The rim of a hub-motor wheel must join a bicycle tyre, ETRTO 47-355, to the motor's rotor ring, carrying 1,552 N of weight and up to 100 N m in wet streets. From the wheel's axis and middle plane, the rotor ring, of steel and knurled outside, is 265.1 mm across and lies from 12.5 mm left to 13.5 mm right; two motor covers of 285 mm diameter seat 16 mm to each side on 264.95 mm spigots 2 mm long, with nine M4 screws each on a 276 mm circle; and the tube's 7.6 mm valve turns to the left at 153 mm radius, where a pump must reach it. We need 1,000 a year.

Two rings do the work here: an outer one for the tyre and an inner one for the motor. Between them, six spokes 7 mm thick leave open slots from 146.5 to 162 mm radius, and the valve turns out into one of these. The spokes widen from 45 to 55 mm, with 2 mm corner radii and small gussets. At 100 N m each carries only about 114 N round the wheel, and the whole weight on one spoke is 1,552 / (45 × 7) = 5 MPa.

A356 can be heat treated and fills this shape well in a gravity die. Slides form the tyre's bed and the 8.5 x 13.5 mm valve slot, made long so that the bent valve can turn in.

The inner ring is 32 mm wide and at least 10.5 mm thick, enough for M4 threads 10 mm deep from both faces. Its bore is first turned to 264.8 mm right through, to grip the rotor ring by 0.3 mm. A 265 mm bore would grip it by 0.1 mm, which is too little. Aluminium outgrows steel by 265 × 0.0000095 = 0.0025 mm a degree, so 40 °C above the fitting temperature that grip would be gone, the knurl would leave its marks and the wheel could lose drive and braking. The ring goes in with the rim at 150 °C. As they cool together, the rim opens by about 0.1 mm and the ring closes by about 0.2 mm, so only then are both ends of the bore turned to 265 mm for the spigots, in to 13.5 mm from the middle plane, and the ring's own bore to its size for the magnets. The ring's designer is asked to leave that bore 0.5 mm small for this cut. Of the 0.3 mm grip, 0.1 mm is left at 80 °C above fitting: about 1.1 MPa, which holds 1.1 × 20,800 × 0.15 × 0.1325 = 450 N m. A ledge 1 mm thick stops that ring and stays 0.5 mm clear of the cover's spigot. Bore, faces and tyre bed are turned after heat treatment, so that magnets and tyre run true.

The model, in FreeCAD, with the ring's seat at 264.8 mm and both ends of the bore at 265 mm:

```python
"""Rim. The wheel's axis is z, its middle plane is z = 0, and +z is the machine's right."""

import math
import FreeCAD as App
import Part
from FreeCAD import Vector

SIDES = (-1, 1)  # left, right
LEAD_IN = 0.5
PITCH = {3: 0.5, 4: 0.7, 5: 0.8, 6: 1, 8: 1.25}  # ISO 261 coarse
VALVE_SLOT_W = 8.5
VALVE_SLOT_L = 13.5
VALVE_ANGLE = 90
BEAD_R, FLANGE_R, FLANGE_FOOT_R = 177.5, 184, 173.5  # bead seat ETRTO 355
RIM_W, RIM_INNER_W = 36, 30
WELL_R, WELL_W, WELL_TOP_W = 166, 12, 22
SLOT_OUT_R, SLOT_IN_R = 162, 146.5
RIM_STEP_R, RIM_STEP_W = 167.5, 22
SPOKES = 6
SPOKE_ROOT_W = 45
SPOKE_TIP_W = 55
SPOKE_BLEND_R = 2
SPOKE_T = 7
GUSSET_W, GUSSET_L, GUSSET_H = 22, 11, 2.5
SHELL_W, SHELL_FACE_R, SHELL_BORE_D = 32, 143, 265  # the inner ring, which holds the rotor ring
LEDGE_T, LEDGE_H = 1, 1.5  # the rotor ring's stop
STACK = 25
SEAT_D, SEAT_W = 264.8, STACK + 2 * LEDGE_T  # the rotor ring's shrink seat; bored right through, and the ends turned to SHELL_BORE_D once the ring is in
COVER_SCREWS, COVER_SCREW_R, COVER_SCREW_ANGLE = 9, 138, 25
COVER_TAP_DEPTH, COVER_DRILL_DEPTH = 10, 12.5

ORIGIN, Z_AXIS = Vector(0, 0, 0), Vector(0, 0, 1)


def polar(r, angle, z=0):
    return Vector(r * math.cos(math.radians(angle)), r * math.sin(math.radians(angle)), z)


def both_halves(half):
    """A section (r, z) that is given above its middle plane, completed below it."""
    return half + [(r, -z) for r, z in reversed(half)]


def turned(profile):
    """A profile of (r, z) corners, revolved about z."""
    corners = [Vector(r, 0, z) for r, z in profile]
    return Part.Face(Part.makePolygon(corners + corners[:1])).revolve(ORIGIN, Z_AXIS, 360)


def rim_flank():
    """The rim's side, as cast, from the slots out to the flange."""
    return [(SLOT_OUT_R, 0), (SLOT_OUT_R + 0.3, 5), (SLOT_OUT_R + 2, 8), (RIM_STEP_R, RIM_STEP_W / 2), (RIM_STEP_R + 2.5, RIM_STEP_W / 2 + 0.6), (FLANGE_FOOT_R, RIM_W / 2)]


def rim_bed():
    """The tyre's bed, from the flange's edge in to the well."""
    return [(FLANGE_R - LEAD_IN, RIM_W / 2), (FLANGE_R, RIM_W / 2 - LEAD_IN), (FLANGE_R, RIM_INNER_W / 2 + LEAD_IN), (FLANGE_R - LEAD_IN, RIM_INNER_W / 2), (BEAD_R, RIM_INNER_W / 2), (BEAD_R, WELL_TOP_W / 2), (WELL_R, WELL_W / 2)]


def shell_flank():
    return [(SLOT_IN_R, 0), (SLOT_IN_R - 1, SHELL_W / 2 - 3), (SHELL_FACE_R, SHELL_W / 2)]


def closed(half):
    """A section whose upper half starts on the middle plane."""
    return half + [(r, -z) for r, z in reversed(half[1:])]


def directions(corners, i):
    """The directions of the sides that enter and leave a corner."""
    corner = corners[i]
    return (corner - corners[i - 1]).normalize(), (corners[(i + 1) % len(corners)] - corner).normalize()


def inset(corners, amount):
    """A counterclockwise polygon with its sides moved inwards."""
    moved = []
    for i, corner in enumerate(corners):
        before, after = (Vector(-d.y, d.x, 0) for d in directions(corners, i))
        moved.append(corner + (before + after) * (amount / (1 + before.dot(after))))
    return moved


def outline(corners, radii):
    """A closed wire through the corners, each rounded to its radius; 0 keeps it sharp."""
    bends = []
    for i, (corner, r) in enumerate(zip(corners, radii)):
        if r:
            before, after = directions(corners, i)
            half_turn = before.getAngle(after) / 2
            reach = r * math.tan(half_turn)
            middle = corner + (after - before).normalize() * (r / math.cos(half_turn) - r)
            bends.append([corner - before * reach, middle, corner + after * reach])
        else:
            bends.append([corner])
    edges = []
    for i, bend in enumerate(bends):
        edges.append(Part.LineSegment(bends[i - 1][-1], bend[0]).toShape())
        if len(bend) == 3:
            edges.append(Part.Arc(*bend).toShape())
    return Part.Wire(edges)


def tapered(corners, radii, height, taper):
    """A drafted prism; the rounded corners are hollow ones, which widen as the sides draw in."""
    draft = height * math.tan(math.radians(taper))
    top = [corner + Vector(0, 0, height) for corner in inset(corners, draft)]
    return Part.makeLoft([outline(corners, radii), outline(top, [r + draft if r else 0 for r in radii])], True, True)


def spokes():
    root, tip = (math.degrees(math.asin(width / 2 / r)) for width, r in ((SPOKE_ROOT_W, SLOT_IN_R), (SPOKE_TIP_W, SLOT_OUT_R)))
    flank = [polar(SLOT_IN_R, root), polar(SLOT_OUT_R, tip)]
    in_shell, in_rim = [polar(SLOT_IN_R - 3, root + 2), polar(SLOT_IN_R - 1, root + 2)], [polar(SLOT_OUT_R + 1, tip + 2), polar(SLOT_OUT_R + 3, tip + 2), polar(SLOT_OUT_R + 3, tip / 3)]
    corners = [Vector(x, y, 0) for x, y in both_halves([(corner.x, corner.y) for corner in (*in_shell, *flank, *in_rim)])[::-1]]
    radii = [SPOKE_BLEND_R if SLOT_IN_R - 0.5 < corner.Length < SLOT_OUT_R + 0.5 else 0 for corner in corners]
    plate = tapered(corners, radii, SPOKE_T / 2, 4)
    gusset_corners = [
        Vector(SLOT_IN_R - 3, -GUSSET_W / 2 - 3, SPOKE_T / 2),
        Vector(SLOT_IN_R + GUSSET_L, 0, SPOKE_T / 2),
        Vector(SLOT_IN_R - 3, GUSSET_W / 2 + 3, SPOKE_T / 2),
    ]
    half = plate.fuse(tapered(gusset_corners, [0, 0, 0], GUSSET_H, 15))
    spoke = half.fuse(half.mirror(ORIGIN, Z_AXIS)).removeSplitter()
    return [spoke.rotated(ORIGIN, Z_AXIS, k * 360 / SPOKES) for k in range(SPOKES)]


def slot_outline(r, z):
    """The valve slot's section, long along y, with ends of radius r."""
    y = (VALVE_SLOT_L - VALVE_SLOT_W) / 2
    return Part.Wire([
        Part.LineSegment(Vector(r, -y, z), Vector(r, y, z)).toShape(),
        Part.Arc(Vector(r, y, z), Vector(0, y + r, z), Vector(-r, y, z)).toShape(),
        Part.LineSegment(Vector(-r, y, z), Vector(-r, -y, z)).toShape(),
        Part.Arc(Vector(-r, -y, z), Vector(0, -y - r, z), Vector(r, -y, z)).toShape(),
    ])


def valve_slot():
    start, length = SLOT_OUT_R - 2, BEAD_R - SLOT_OUT_R
    r = VALVE_SLOT_W / 2
    slot = Part.makeLoft([slot_outline(r, start), slot_outline(r + length * math.tan(math.radians(1)), start + length)], True, True)
    return slot.rotated(ORIGIN, Vector(0, 1, 0), 90).rotated(ORIGIN, Z_AXIS, VALVE_ANGLE)


shell = turned(closed(shell_flank() + [(SHELL_BORE_D / 2 + LEAD_IN, SHELL_W / 2), (SHELL_BORE_D / 2, SHELL_W / 2 - LEAD_IN), (SHELL_BORE_D / 2, SEAT_W / 2), (SEAT_D / 2, SEAT_W / 2)]))
ledge_base = Vector(0, 0, -STACK / 2 - LEDGE_T)
ledge = Part.makeCylinder(SHELL_BORE_D / 2 + 1, LEDGE_T, ledge_base).cut(Part.makeCylinder(SHELL_BORE_D / 2 - LEDGE_H, LEDGE_T, ledge_base))
rim = shell.fuse(ledge).removeSplitter()
rim = rim.multiFuse([turned(closed(rim_flank() + rim_bed())), *spokes()]).removeSplitter()

for side in SIDES:  # M4 for the covers
    for r, depth in ((2, COVER_TAP_DEPTH), ((4 - PITCH[4]) / 2, COVER_DRILL_DEPTH)):
        z = side * (SHELL_W - depth) / 2 - depth / 2
        rim = rim.cut([Part.makeCylinder(r, depth, polar(COVER_SCREW_R, COVER_SCREW_ANGLE + k * 360 / COVER_SCREWS, z)) for k in range(COVER_SCREWS)])
rim = rim.cut(valve_slot())

result = rim.removeSplitter()
Part.show(result)
```
